- Purpose: bring mains water at up to 5 bar to the valve of a plastic drinking bowl, and hold the pipe.
- Datum: where the upright axis meets the valve axis; x toward the valve, z up.
- Supply: male G 1/2 pipe from above or below, tightened to 30 Nm; a G 1/2 plug closes the other side.
- Valve cartridge, screwed in along x with 15 Nm: a Ø24 shoulder stops at x = 29.5. Behind it come an O-ring of 2 mm cord on Ø18 (x 24.5 to 27.5), a G 1/2 thread (x 14.5 to 24.5), and a tail up to Ø17.3 reaching x = −3.5.
- Bowl wall: face at x = 29.5 with a Ø24.2 hole; the tee must bear on it.
- Bowl support: shelf top at z = −20.5, hole Ø26.9. Rib pairs at x = −7.5 and 1.5 take the torque; their gap is 28.4 mm at the shelf and 29.0 mm at z = 9.
- Room: x from −25, y ±28, z up to 37. Put in from above.
- Dung, damp air; 20,000 yearly.

Constant pressure, three threads and 30 Nm call for metal. Brass CW617N is hot forged, which gives the branch and flats their shape without cutting them from solid. The ports are then drilled and tapped, and nickel plating protects the surface.

The upright run is 26.5 mm in diameter, so it passes the shelf's hole and leaves 2.8 mm outside the G 1/2 thread. At 49 mm long it takes a port 18.5 mm deep at each end, with 12 mm between them for the cross flow. The cartridge's Ø17.3 tail crosses there and stands 2.7 mm into each port, so a pipe would meet it after 15.8 mm: its thread may go in 15 mm at most.

A flat on each side, 28.2 mm apart at the foot and 28.9 mm at the top, follows the ribs' taper. It drops in easily and ends with about 0.1 mm play a side. The flats' edges have 4° of draft for the dies.

The branch flares to 30 mm to bear on the wall round its 24.2 mm hole. Its mouth is a smooth 21.2 mm bore, 5.3 mm deep: the 1.6 mm gap squeezes the 2 mm O-ring by 20%. A 30° lead-in protects the ring on entry.

The model, in FreeCAD:

```python
"""Inlet tee, with its origin at the datum. The flats are first drawn from the bowl's origin, from which the datum lies at (TEE_X, 0, VALVE_Z)."""

from math import radians, tan
import FreeCAD as App
import Part
from FreeCAD import Vector

DEEP_DRAFT = 0.6
TOP = 155
PARTING = 86.5
BASIN_X = 202
MOUTH_FRONT = 73
SEAT_BACK = MOUTH_FRONT
G_D = 20.955
G_DRILL = 19
MOUTH_C = 0.5
TEE_X, VALVE_Z, TEE_D, TEE_H, PORT_DEPTH = 43.5, 118, 26.5, 49, 18.5
TEE_AF, FLAT_X, FLAT_Z, FLAT_W, FLAT_H, FLAT_R, FORGE_DRAFT = 28, 41, 113, 19, 32, 2, 4  # the flats taper like the gap between the bowl's ribs and stand on its shelf
BRANCH_L = SEAT_BACK - TEE_X
BRANCH_D, TEE_FILLET, FLARE_D, FLARE_L, FLARE_LAND, BRANCH_THREAD, BRANCH_DRILL = 26, 3, 30, 9, 4, 20, 27
GLAND_D, GLAND_L, LEAD_IN, LEAD_ANGLE = 21.2, 5.3, 1, 30  # the bore in which the housing's O-ring seals
DRILL_POINT = tan(radians(20))


def lean(z, angle):
    """How far a drafted wall has leant at this height."""
    return abs(z - PARTING) * tan(radians(angle))


def slab(half, below=DEEP_DRAFT, above=DEEP_DRAFT):
    """A slab along x that narrows by these angles below and above the parting."""
    rows = [(half - lean(0, below), 0), (half, PARTING), (half - lean(TOP + 5, above), TOP + 5)]
    points = [Vector(0, y, z) for y, z in rows + [(-y, z) for y, z in rows[::-1]]]
    return Part.Face(Part.makePolygon(points + points[:1])).extrude(Vector(BASIN_X, 0, 0))


def revolved(points):
    """A turned shape from its half section (radius, z)."""
    section = [Vector(r, 0, z) for r, z in points]
    return Part.Face(Part.makePolygon(section + section[:1])).revolve(Vector(0, 0, 0), Vector(0, 0, 1), 360)


def along_x(shape):
    """Turn a shape that stands along z so that it lies along x."""
    return shape.rotated(Vector(0, 0, 0), Vector(0, 1, 0), 90)


def tee_blank():
    """The tee without its bores: the run along z with a flat on each side, the flared branch along x."""
    neck, flare = BRANCH_D / 2, FLARE_D / 2

    # the corner radius shrinks with the draft, about fixed corner centres
    depth = TEE_AF / 2 + 1
    width, height = FLAT_W - 2 * FLAT_R, FLAT_H - 2 * FLAT_R
    centres = Part.makePlane(width, height, Vector(FLAT_X - width / 2, FLAT_Z - height / 2, 0)).Wires[0]
    root = centres.makeOffset2D(FLAT_R)
    tip = centres.makeOffset2D(FLAT_R - depth * tan(radians(FORGE_DRAFT))).translated(Vector(0, 0, depth))
    flat = Part.makeLoft([root, tip], True, True).rotated(Vector(0, 0, 0), Vector(1, 0, 0), 90)
    flats = (
        flat.fuse(flat.rotated(Vector(FLAT_X, 0, 0), Vector(0, 0, 1), 180))
        .common(slab(TEE_AF / 2, above=-DEEP_DRAFT))
        .translated(Vector(-TEE_X, 0, -VALVE_Z))
    )

    run = Part.makeCylinder(TEE_D / 2, TEE_H, Vector(0, 0, -TEE_H / 2)).rotated(Vector(0, 0, 0), Vector(0, 0, 1), 180)
    neck_bar = along_x(Part.makeCylinder(neck, BRANCH_L - FLARE_L))
    flared_end = along_x(revolved([(0, BRANCH_L - FLARE_L), (neck, BRANCH_L - FLARE_L), (flare, BRANCH_L - FLARE_LAND),
                                   (flare, BRANCH_L), (0, BRANCH_L)]))
    body = run.fuse(neck_bar)
    body = body.makeFillet(TEE_FILLET, [e for e in body.Edges if isinstance(e.Curve, Part.BSplineCurve)])
    return body.fuse(flared_end).fuse(flats)


thread, drill, gland = G_D / 2, G_DRILL / 2, GLAND_D / 2
port = revolved([(0, -PORT_DEPTH), (thread, -PORT_DEPTH), (thread, -MOUTH_C), (thread + MOUTH_C, 0), (0, 0)]).translated(Vector(0, 0, TEE_H / 2))
branch = revolved([(0, -BRANCH_DRILL - drill * DRILL_POINT), (drill, -BRANCH_DRILL), (drill, -BRANCH_THREAD), (thread, -BRANCH_THREAD), (thread, -GLAND_L),
                   (gland, -GLAND_L), (gland, -LEAD_IN), (gland + LEAD_IN * tan(radians(LEAD_ANGLE)), 0), (0, 0)])

result = (
    tee_blank()
    .cut(Part.makeCylinder(drill, 2 * TEE_H, Vector(0, 0, -TEE_H)))
    .cut(port)
    .cut(port.rotated(Vector(0, 0, 0), Vector(1, 0, 0), 180))
    .cut(along_x(branch).translated(Vector(BRANCH_L, 0, 0)))
)
Part.show(result)
```
